On a small robot car, a light barrier counts each wheel's travel. This part turns with the wheel and interrupts the beam. All positions are from the shaft's inner end, on its axis.
- Shaft: 5.4 mm round with flats 3.6 mm apart, 7.9 mm long. A groove 0.1 mm deep and 1.6 mm wide crosses each flat, 1.6 mm from the end.
- Light barrier: 5 mm gap, centred 1.5 mm in from the shaft's end. Its beam passes 8.6 mm above the axis, and the gap is closed from 12.6 mm upward.
- The wheel is 65 mm in diameter; at least one pulse every 25 mm of travel.
- It is pushed on by hand or with a light press, must not creep off, and can be pulled off again.
- It must block infrared light.
- 80,000 a year, cheap.

One turn of the wheel is 204 mm, so nine pulses would just do. Ten slits give one every 20.4 mm. They are 1.5 mm wide and open at the rim. At the beam's radius they leave 3.9 mm of black acetal between them, enough to block the light clearly.

The diameter of 24 mm brings the rim 3.4 mm above the beam and keeps it 0.6 mm from the closed end of the gap. The thickness of 3 mm leaves 1 mm on each side in the fork, and gives the socket enough length on the shaft to sit square.

The disc is injection moulded, and a full press fit would suffer from moulding scatter. The socket's walls therefore clear the shaft by 0.05 mm a side and only take the torque. Four ribs, 0.25 mm wide, crush slightly and grip. The rib on each flat has a barb 0.08 mm high that rests in the shaft's groove, and the mouth is flared to guide the shaft in.

The part in build123d (millimetres):

```python
"""Encoder disc. The shaft enters from above and ends flush with z = 0."""

from build123d import *

SEAT = 0.1
LEAD_IN = 0.3
SHAFT_D = 5.4
SHAFT_FLATS = 3.6
CATCH_AT = 1.6
CATCH_L = 1.6
CATCH_RAMP = 0.4
CRUSH, CRUSH_W = 0.1, 0.25
BARB_H = 0.08  # on the rib of each flat, measured from the shaft's flat
DISC_D, DISC_T, SLITS, SLIT_W, SLIT_R = 24, 3, 10, 1.5, 6.5


def double_d(d, flats):
    with BuildSketch() as section:
        Circle(d / 2)
        Rectangle(2 * d, flats, mode=Mode.INTERSECT)
    return section.sketch


def catches(z, deep, wide):
    """The two barbs in the socket, which rest in the grooves of the shaft's flats."""
    flat, half = SHAFT_FLATS / 2, CATCH_L / 2
    with BuildPart() as ribs:
        with BuildSketch(Plane.YZ):
            Polygon((flat, z - half), (flat - deep, z - half + CATCH_RAMP), (flat - deep, z + half - CATCH_RAMP), (flat, z + half), align=None)
            mirror(about=Plane.YZ)
        extrude(amount=wide / 2, both=True)
    return ribs.part


def socket_section(grow):
    return double_d(SHAFT_D + grow, SHAFT_FLATS + grow)  # TT gearmotor shaft


def ribbed_socket():
    """The walls clear the shaft and take its torque; a rib on each flat and each round side centres and grips it."""
    walls, crests = socket_section(SEAT), socket_section(-CRUSH)
    with BuildSketch() as section:
        add(walls)
        with PolarLocations(0, 4):
            Rectangle(SHAFT_D, CRUSH_W, align=(Align.MIN, Align.CENTER), mode=Mode.SUBTRACT)
        add(crests)
    return section.sketch


socket, mouth, barbs = ribbed_socket(), socket_section(LEAD_IN), catches(CATCH_AT, BARB_H, CRUSH_W)
with BuildPart() as disc:
    with BuildSketch():
        Circle(DISC_D / 2)
        with PolarLocations(SLIT_R, SLITS):
            Rectangle(DISC_D / 2, SLIT_W, align=(Align.MIN, Align.CENTER), mode=Mode.SUBTRACT)
        add(socket, mode=Mode.SUBTRACT)
    extrude(amount=DISC_T)
    extrude(Plane.XY.offset(DISC_T) * mouth, amount=-2 * LEAD_IN, taper=30, mode=Mode.SUBTRACT)
    add(barbs)

result = disc.part
```
